Link between the pitch and roll joints of a walking robot's left ankle. Datum: pitch axis; x outward, y to the heel, z up.

- It carries the pitch drive: case 40 × 20 mm, 44 mm over its faces, output inward. The long end points up and 30° forward. Each face has four M2 threads, 7.5 mm below and 27.5 mm above the axis along the case, ±7.5 across.
- The roll drive's 20 mm flange faces it at y = −12, centred on x = 10, z = −22: 7.97 mm pilot, 2 mm dowel 7 mm outward of the centre, four M2 threads at 45° on a 14 mm circle. They are screwed from behind.
- On the same axis, the foot's heel bearing (3 mm bore) has its inner ring's near face at y = 22.5.
- The shin's inner faces are at x = ±29. On the pitch axis its horn (9 mm neck) reaches the drive from the inner side, and its idler's 7 mm spacer from the outer.
- The foot rolls ±25°; its floor is at z = −32, with an opening under the flange.
- A 3.6 mm lead passes inside the outer side and needs an anchor.
- Loads: 44 N on the flange, 23 N on the bearing. 100 a year.

One piece has to join two crossing axes and support the roll axis at both ends. I fold it from 2 mm 5052-H32, so that all seats belong to one part.

Two cheeks hold the pitch drive by both faces, with 0.2 mm of room on each side. The inner cheek has a 7 mm slot, open to the rear, through which the output spline slides in. The front web drops to the roll flange and ends in a 20 mm disc with an 8.03 mm reamed seat.

The outer cheek runs back and turns inward at y = 16.5. This flange has an M3 thread on the roll axis. A loose spacer, 5 mm across and 4 mm long, stands between its rear face at 18.5 and the bearing's inner ring at 22.5. An M3 × 12 button-head screw clamps both to the flange; screw, bearing and spacer go in from behind as one.

The flange stands in the way of the screwdriver. Two 4.5 mm holes in it give access to the upper flange screws, and its pointed lower end lets the driver pass beside it to the lower two. That leaves 4.5 mm from the thread's centre to the edge. A self-clinching M3 standoff usually needs about 6 mm, or the sheet bulges and grips it less, so I tap the flange instead. Its 2 mm hold four turns of thread, which strip at about 1.5 kN. Tightened to 0.4 N m, the screw clamps with about 670 N; the bearing's 23 N, 6 mm from the flange, need about 160 N to keep the spacer seated. Slots in the outer cheek take the lead's tie.

CAD program (CadQuery, mm):

```python
"""Ankle bracket left. Holds the pitch servo between its cheeks; its web is on the roll horn, and the outer cheek turns in to the roll idler."""

import math
import cadquery as cq

FRAME = 2
FIT = 0.2  # room on each side of whatever slides into a folded channel
M2_CLEAR = 2.4
M3_TAP = 3  # an M3 thread, drawn at its full diameter: drill 2.5 and tap
SERVO_L = 40
SERVO_W = 20
SERVO_NOSE = 10
FULL = 22
PILLAR_IN = 2.5
PILLARS = [(x, s * (SERVO_W / 2 - PILLAR_IN)) for x in (SERVO_NOSE - PILLAR_IN, SERVO_NOSE - SERVO_L + PILLAR_IN) for s in (1, -1)]
HUB_HOLE, SPLINE_SLOT, WINDOW_X, WINDOW_D, PLATE_RIM = 10, 7, -21, 11, 1.5
HORN_D = 20
HORN_PCD = 14
HORN_HOLES = [(HORN_PCD / 2 * math.cos(a), HORN_PCD / 2 * math.sin(a)) for a in map(math.radians, range(45, 360, 90))]
BEARING_D = 8
BOND = 0.03  # the seat is reamed so much over 8 mm
BEARING_SEAT = BEARING_D + BOND  # reamed in the web, for the pilot of the roll horn
DOWEL_AT = (HORN_PCD / 2, 0)
DOWEL_SLOT = (2.8, 2.1)
ANKLE_Z, ANKLE_TILT, ANKLE_FRONT, ANKLE_WEB = 35, 30, -12, (-13, -3.5)
HEEL_Y, HEEL_BEND, DRIVER_HOLE = 16.5, (-14, -5), 4.5  # the flange that carries the roll idler
SOLE = 1
ROLL_X, ROLL_Z = SERVO_L / 2 - SERVO_NOSE, SOLE + FRAME + SERVO_W / 2
SLEEVE_D = 3.6
TIE_W = 2.5
TIE_T = 1
ANKLE_TIE = (19, 11)
CABLE_PITCH = SLEEVE_D + 0.2


def sin(degrees):
    return math.sin(math.radians(degrees))


def cos(degrees):
    return math.cos(math.radians(degrees))


def outline(plane, *corners):
    """A plate on a polygon through (x, y) or (x, y, corner radius)."""
    plate = plane.polyline([c[:2] for c in corners]).close().extrude(FRAME)
    for x, y, *radius in corners:
        if radius:
            corner = plane.plane.toWorldCoords((x, y, FRAME / 2)).toTuple()
            plate = plate.edges(cq.NearestToPointSelector(corner)).fillet(radius[0])
    return plate


def shifted(spots, about):
    return [(about[0] + u, about[1] + v) for u, v in spots]


def servo_seat(plate, spline_slot=False):
    """Holes for a servo's face or back; between two fixed walls its spline enters through a slot."""
    plate = (
        plate.pushPoints(PILLARS).circle(M2_CLEAR / 2).cutBlind(FRAME)
        .pushPoints([(0, 0)]).circle(HUB_HOLE / 2).cutBlind(FRAME)
        .pushPoints([(WINDOW_X, 0)]).circle(WINDOW_D / 2).cutBlind(FRAME)
    )
    if spline_slot:
        plate = plate.pushPoints([(0, SERVO_L / 2)]).rect(SPLINE_SLOT, SERVO_L).cutBlind(FRAME)
    return plate


def tie_slots(plate, place, width=CABLE_PITCH):
    """For a cable tie round cables of this width, which run along y."""
    spots = [(k * (width + TIE_T + 0.6) / 2, 0) for k in (1, -1)]
    return plate.pushPoints(shifted(spots, place)).slot2D(TIE_W + 2, 2, 90).cutBlind(FRAME)


def horn_seat(plate, about):
    return (
        plate.pushPoints(shifted(HORN_HOLES, about)).circle(M2_CLEAR / 2).cutBlind(FRAME)
        .pushPoints([about]).circle(BEARING_SEAT / 2).cutBlind(FRAME)
        .pushPoints(shifted([DOWEL_AT], about)).slot2D(*DOWEL_SLOT).cutBlind(FRAME)
    )


def bend(t, x, y, z0, z1):
    """The upright bend between two walls whose outer faces would meet at (x, y)."""
    i, j = math.copysign(1, x), math.copysign(1, y)
    return (
        cq.Workplane("XY", origin=(x - i * 2 * t, y - j * 2 * t, z0))
        .moveTo(i * t, 0)
        .lineTo(i * 2 * t, 0)
        .threePointArc((i * 2 * t * cos(45), j * 2 * t * sin(45)), (0, j * 2 * t))
        .lineTo(0, j * t)
        .threePointArc((i * t * cos(45), j * t * sin(45)), (i * t, 0))
        .close()
        .extrude(z1 - z0)
    )


(low, high), root, axis = ANKLE_WEB, ANKLE_FRONT + 2 * FRAME, (ROLL_X, ROLL_Z - ANKLE_Z)
x = FULL + FIT + FRAME
inner, heel_root, (tie_y, tie_z) = x - 2 * FRAME, HEEL_Y - FRAME, ANKLE_TIE

# web
bracket = outline(
    cq.Workplane("XZ", origin=(0, ANKLE_FRONT + FRAME, 0)),
    (-inner, high),
    (-inner, low),
    (-inner + 6, low),
    (ROLL_X - HORN_D / 2 * sin(40), axis[1] - HORN_D / 2 * cos(40)),
    (ROLL_X + HORN_D / 2, axis[1]),
    (inner, low),
    (inner, high),
)
bracket = bracket.pushPoints([axis]).circle(HORN_D / 2).extrude(FRAME)
bracket = horn_seat(bracket, axis)

# cheeks
for s in (1, -1):
    side = cq.Workplane("YZ", origin=(s * (x - FRAME / 2) - FRAME / 2, 0, 0))
    servo = side.transformed(rotate=(0, 0, ANKLE_TILT - 90))
    cheek = (
        servo.moveTo(SERVO_NOSE - SERVO_L / 2, 0)
        .rect(SERVO_L + 2 * PLATE_RIM, SERVO_W + 2 * PLATE_RIM)
        .extrude(FRAME)
        .edges("|X")
        .fillet(4)
    )
    if s > 0:
        arm = outline(
            side,
            (0, low),
            (heel_root, HEEL_BEND[0]),
            (heel_root, tie_z - 5, 2),
            (tie_y + 6, tie_z - 4.5, 2),
            (tie_y + 6, tie_z + 4.5, 2),
            (0, tie_z + 4.5),
        )
        cheek = cheek.union(tie_slots(arm, ANKLE_TIE))
    cheek = (
        cheek.union(side.moveTo(root / 2, (low + high) / 2).rect(-root, high - low).extrude(FRAME))
        .cut(side.moveTo(root - SERVO_W / 2, high + FRAME - SERVO_W / 2).rect(SERVO_W, SERVO_W).extrude(FRAME))
        .cut(side.moveTo(root, high + FRAME / 2).circle(FRAME / 2).extrude(FRAME))  # bend relief
    )
    cheek = servo_seat(cheek, spline_slot=s < 0)
    bracket = bracket.union(bend(FRAME, s * x, ANKLE_FRONT, low, high)).union(cheek)

# heel flange
nose = axis[1] - DRIVER_HOLE / sin(45)
heel = outline(
    cq.Workplane("XZ", origin=(0, HEEL_Y + FRAME, 0)),
    (inner, HEEL_BEND[1]),
    (inner, nose + inner - ROLL_X, 2),
    (ROLL_X, nose, DRIVER_HOLE),
    (ROLL_X - 11.5, nose + 11.5, 4),
    (ROLL_X, HEEL_BEND[1], 4),
)
heel = heel.pushPoints([axis]).circle(M3_TAP / 2).cutBlind(FRAME)  # for the heel bearing's screw; too near the edge for a pressed standoff
heel = heel.pushPoints(shifted(HORN_HOLES[:2], axis)).circle(DRIVER_HOLE / 2).cutBlind(FRAME)  # for the upper horn screws
bracket = bracket.union(bend(FRAME, x, HEEL_Y + FRAME, *HEEL_BEND)).union(heel)

result = bracket
```
